At each foot of a drone's landing gear a leg meets a skid at right angles. Two of these pieces, one on either side, make the joint.
- Both tubes are 20 mm across. The leg's end stops 10.1 mm from the skid's axis.
- Each tube has a 3.2 mm hole across the joint's plane: the skid's where the axes cross, the leg's 29 mm up.
- A hard landing sends 309 N up through the foot. In flight the joint carries the skid's weight, and on landing the skid may catch and try to twist.
- Tubes must be replaceable with hand tools.
- Stands in mud, water and fertiliser.
- 8,000 pieces a year, two to a joint.

On landing the skid meets the leg's end almost directly, so the joint mainly has to keep the tubes square and stop them sliding or turning.

Each piece is half of a split clamp in PA6-GF30, which doesn't corrode and is moulded in one shot with a straight pull. The half is symmetrical about the leg, so two from the same mould fit face to face.

The shells are about 3 mm thick round 20 mm seats, 46 mm long on the skid and reaching 40 mm up the leg. Each half stops 0.3 mm short of the middle, and that gap lets the screws grip the tubes. A flat web fills both corners as a gusset and carries a screw on each side, 17 mm from both axes.

Two raised pads, at the crossing and 29 mm up, seat long M3 bolts through the tubes. They hold even if the plastic relaxes and the grip fades.

The model, in FreeCAD:

```python
"""Skid tee, one half. The skid lies along X and the leg runs up along +Y; their axes cross at the origin, and Z points across the joint's plane."""

import FreeCAD as App
import Part
from FreeCAD import Vector
from math import radians, tan

UP = Vector(0, 0, 1)
DOWN = Vector(0, 0, -1)
MOULD_DRAFT = 0.6
LEG_D = 20
TEE_R, TEE_L, TEE_GAP, TEE_WEB, TEE_PAD, TEE_SCREW, TEE_BOLT_AT = 13.3, 40, 0.3, 3.5, 14.8, 17, 29


def rod(start, angle, d, length):
    """A cylinder along X from start, turned by angle about Z. Its seam is on the underside."""
    cylinder = Part.makeCylinder(d / 2, length, Vector(0, 0, start))
    return cylinder.rotated(Vector(), Vector(0, 1, 0), 90).rotated(Vector(), UP, angle)


def inset(points, distance):
    """The corners of a convex, counterclockwise outline, moved in by distance."""
    moved = []
    for i, point in enumerate(points):
        a = UP.cross(point - points[i - 1]).normalize()
        b = UP.cross(points[(i + 1) % len(points)] - point).normalize()
        moved.append(point + (a + b) * (distance / (1 + a.dot(b))))
    return moved


def tapered(points, height, taper):
    top = [p + UP * height for p in inset(points, height * tan(radians(taper)))]
    wires = [Part.makePolygon([*corners, corners[0]]) for corners in (points, top)]
    return Part.makeLoft(wires, True, True)


def tee_seats(reach=TEE_L + 5):
    return rod(-reach, 0, LEG_D + 0.04, 2 * reach).fuse(rod(0, 90, LEG_D, reach))


bolts = (0, TEE_BOLT_AT)
screws = [(TEE_SCREW, TEE_SCREW), (-TEE_SCREW, TEE_SCREW)]

x0, x1 = -TEE_SCREW - 6, TEE_SCREW + 6
plan = [(x0, -16), (x1, -16), (x1, TEE_SCREW + 3), (TEE_R + 1, TEE_L), (-TEE_R - 1, TEE_L), (x0, TEE_SCREW + 3)]

part = rod(-TEE_L, 0, 2 * TEE_R, 2 * TEE_L)
leg = rod(0, 90, 2 * TEE_R - 0.4, TEE_L + 2)
web = Part.makeBox(2 * TEE_L, TEE_L + 8, TEE_WEB, Vector(-TEE_L, 0, 0))
pads = [Part.makeCone(4, 4 + 4 * tan(radians(10)), 4, Vector(0, at, TEE_PAD), DOWN) for at in bolts]
part = part.multiFuse([leg, web, *pads]).removeSplitter()

part = part.common(tapered([Vector(x, y, TEE_GAP) for x, y in plan], 15, 1))
part = part.cut(tee_seats())
for x, y in [*screws, *[(0, at) for at in bolts]]:
    part = part.cut(Part.makeCone(1.6, 1.6 + 15 * tan(radians(MOULD_DRAFT)), 15, Vector(x, y, 0)))

result = part.removeSplitter()
Part.show(result)
```
